- A crank in a robot's knee linkage. It turns a drive's torque into the pull of a link, or the reverse.
- Peak torque 130 N m; at times one link carries it all.
- z = 0 is the face that meets the drive or the shank: six M5 threads on a 23 mm radius (0°, 180°, and 40° either side of each), a 5 mm dowel at 90°, a 28 mm boss 2 mm high.
- From z = 0 to 10 a ball bearing of 60 mm bore may sit round it.
- The link's bearing, 50 mm bore and 8 mm wide, lies from 11.5 to 19.5, centred 17 mm off the axis, toward 0°.
- From 19.8 a second crank follows, a quarter turn on, fixed to this one. A 12 mm hardened pin on the main axis supports the far end.
- 24 a year; greased, -10 to 35 °C.

With a 17 mm throw the link pulls 130/0.017 = 7.6 kN. A slender crank pin would bend, and it would also leave the main axis without support. I make the crank an eccentric disc instead. At 25 mm radius it still encloses the 12 mm centre pin, with 25 - 17 - 6 = 2 mm of metal outside it.

The lower part is a 60 mm journal, 10 mm high, with a thin collar for the ball bearing. A second collar under the eccentric seats the link's bearing, which slides on with 0.01 mm of radial play for retaining compound. Six M5 screws sink deep into the piece and clamp 5 mm at its foot.

The second crank sits on two M4 screws and an 8 mm dowel, 13 mm off the axis. At full torque the dowel sees 130/0.013 = 10 kN, about 200 MPa, which hardened steel bears.

It is milled from 7075: journal, boss recess and pin bore in one set-up, the eccentric in the next.

CAD program (build123d, mm):

```python
"""Main rocker. Flange and first eccentric; at the knee and at the rear hip the flange is the journal."""

from collections import namedtuple
from math import cos, radians, sin
from build123d import *

PITCH = {3: 0.5, 4: 0.7, 5: 0.8, 6: 1}
CLEAR = {3: 3.4, 4: 4.5, 5: 5.5, 6: 6.6}
HEAD_ROOM = {3: 6, 4: 8, 5: 8.8}  # counterbores for ISO 4762
DRILL_POINT = 0.3  # 118 degrees, in diameters
LEAD = 0.4  # lead-in chamfers
SLIP = 0.015  # added to the radius of a hole that slips over a dowel
SNUG = 0.01  # play on the radius of a thin bearing that retaining compound holds
TIGHT = 0.015  # off the radius of a bore that a pin is pressed into
OUTPUT_BOLT_R = 23
OUTPUT_SPREAD = 40
OUTPUT_DOWEL = 5
PILOT_R = 14
PILOT_DEPTH = 2.5
GRIP = 5  # metal under the head of each output screw
SHELL_T = 20
RIB_Z = 10
DOWEL_DEPTH = 5
KNEE_IN = 30
PIN_R = 6
THROW = 17
ROCKER_R = 25
EYE_W = 8
LINK_Z = 0.5
ROCKER_H = 19.8
ROCKER_DOWEL, ROCKER_DOWEL_IN, ROCKER_SCREWS = (3.5, 12.5), 12, [(12, 3), (10.5, 19.5)]


def polar(radius, angle, about=(0, 0)):
    return (about[0] + radius * cos(radians(angle)), about[1] + radius * sin(radians(angle)))


Holes = namedtuple("Holes", "kind d face points depth blind head sink pointed", defaults=(False, None, None, False))


def above(z):
    return Plane((0, 0, z), (1, 0, 0), (0, 0, 1))


def below(z):
    """Looks down: its y runs against the piece's."""
    return Plane((0, 0, z), (1, 0, 0), (0, 0, -1))


def tapped(size, face, points, depth, blind=False):
    return Holes("tap", size, face, points, depth, blind)


def reamed(d, face, points, depth, blind=False):
    return Holes("ream", d, face, points, depth, blind)


def counterbored(size, face, points, depth, head_depth):
    return Holes("drill", CLEAR[size], face, points, depth, head=(HEAD_ROOM[size], head_depth))


def core_of(holes):
    """Diameter and depth of the drill that goes ahead of a tap or a reamer."""
    if holes.kind == "tap":
        return holes.d - PITCH[holes.d], holes.depth + 2 * PITCH[holes.d] * holes.blind
    return (round(holes.d - 0.2, 1), holes.depth + holes.blind) if holes.kind == "ream" else (holes.d, holes.depth)


DOWN = (Align.CENTER, Align.CENTER, Align.MAX)
CENTRE = [(0, 0)]


def drill(*sets):
    """Cuts these holes in the part that is being built."""
    for holes in sets:
        with Locations(*[holes.face.location * Pos(*p) for p in holes.points]):
            Cylinder(holes.d / 2, holes.depth, align=DOWN, mode=Mode.SUBTRACT)
            if holes.blind and holes.kind != "drill":
                Cylinder(core_of(holes)[0] / 2, core_of(holes)[1], align=DOWN, mode=Mode.SUBTRACT)
            if holes.pointed:
                with Locations((0, 0, -holes.depth)):
                    Cone(0, core_of(holes)[0] / 2, DRILL_POINT * core_of(holes)[0], align=DOWN, mode=Mode.SUBTRACT)
            if holes.head:
                Cylinder(holes.head[0] / 2, holes.head[1], align=DOWN, mode=Mode.SUBTRACT)
            if holes.sink:
                Cone(holes.d / 4, holes.sink / 2, holes.sink / 2 - holes.d / 4, align=DOWN, mode=Mode.SUBTRACT)


def disc(radius, z, at=(0, 0), bore=0):
    with BuildSketch(above(z)) as face:
        with Locations(at):
            Circle(radius)
            if bore:
                Circle(bore, mode=Mode.SUBTRACT)
    return face.sketch


OUTPUT_BOLTS = [polar(OUTPUT_BOLT_R, way + k * OUTPUT_SPREAD) for way in (0, 180) for k in (-1, 0, 1)]
OUTPUT_PIN = (0, OUTPUT_BOLT_R)


def flipped(points):
    """The same places, as a face that looks down counts them."""
    return [(x, -y) for x, y in points]


def dowel_holes(d, face, points, depth, blind=False):
    """A slip fit for dowels that stand in the mating piece."""
    return reamed(d + 2 * SLIP, face, points, depth, blind)


EYE_SEAT = SHELL_T - LINK_Z - EYE_W
MAIN_ROCKER_HOLES = [counterbored(5, above(ROCKER_H), OUTPUT_BOLTS, ROCKER_H, ROCKER_H - GRIP), tapped(4, above(ROCKER_H), ROCKER_SCREWS, 9, blind=True),
                     reamed(2 * (PIN_R - TIGHT), above(ROCKER_H), CENTRE, ROCKER_H), reamed(8 - 2 * TIGHT, above(ROCKER_H), [ROCKER_DOWEL], ROCKER_DOWEL_IN, blind=True),
                     dowel_holes(OUTPUT_DOWEL, below(0), flipped([OUTPUT_PIN]), DOWEL_DEPTH, blind=True)]

with BuildPart() as rocker:
    extrude(disc(KNEE_IN, 0), SHELL_T - RIB_Z)
    extrude(disc(KNEE_IN + 2, SHELL_T - RIB_Z), 1)
    extrude(disc(ROCKER_R + 2, EYE_SEAT, (THROW, 0)), -1)
    extrude(disc(ROCKER_R - SNUG, EYE_SEAT, (THROW, 0)), ROCKER_H - EYE_SEAT)
    extrude(disc(PILOT_R, 0), PILOT_DEPTH, mode=Mode.SUBTRACT)
    chamfer(rocker.edges().group_by(Axis.Z)[0] + rocker.edges().group_by(Axis.Z)[-1], LEAD)
    drill(*MAIN_ROCKER_HOLES)

result = rocker.part
```
